Behind a row of machine modules, a tall sheet panel closes the back of a cabinet, and it needs holding near its top edge. This upright stands on a welded 31.75 mm steel rail and offers the panel's clip a level seat 220 mm above the rail, with an M5 screw from above. Take the panel's outer face as zero: its folded edges reach in to 20, the rail runs from 22 to 54, the clip's screw is at 31, and the modules begin at 42. A hand may push the panel with 100 N at the clip. Each year 160 are needed, for a dry cleanroom.

Only 22 mm lie between the panel's edges and the modules, so a frame tube won't fit. A solid flat bar of 25.4 x 12.7 does. Centred on the screw at 31, it leaves 4.6 mm on each side for weld distortion.

It is mild steel, because it is welded to the rail and painted with the frame. As a cantilever 220 high, it takes the 100 N push at 22 N m / 683 mm³ = 32 MPa and gives 0.4 mm.

The bar is sawn to length, and its top is drilled and tapped M5, 15 deep. The solid section gives the thread full depth without a welded nut. There is nothing else to machine.

The part in CadQuery (millimetres):

```python
"""Rear upright. Stands on the rear waist rail, and holds the rear panel near its top edge.
The origin is the middle of its foot, 31 in from the panel's outer face."""

import cadquery as cq

HALF = 12.7
BAR = 25.4
TAP_DEPTH = {3: 10, 4: 14, 5: 15, 6: 17}
WAIST_Z = 680
LEDGE_Z = 900

height = LEDGE_Z - WAIST_Z
result = (
    cq.Workplane("XY")
    .rect(BAR, HALF)
    .extrude(height)
    .faces(">Z")
    .workplane()
    .circle(5 / 2)
    .cutBlind(-TAP_DEPTH[5])
)
```
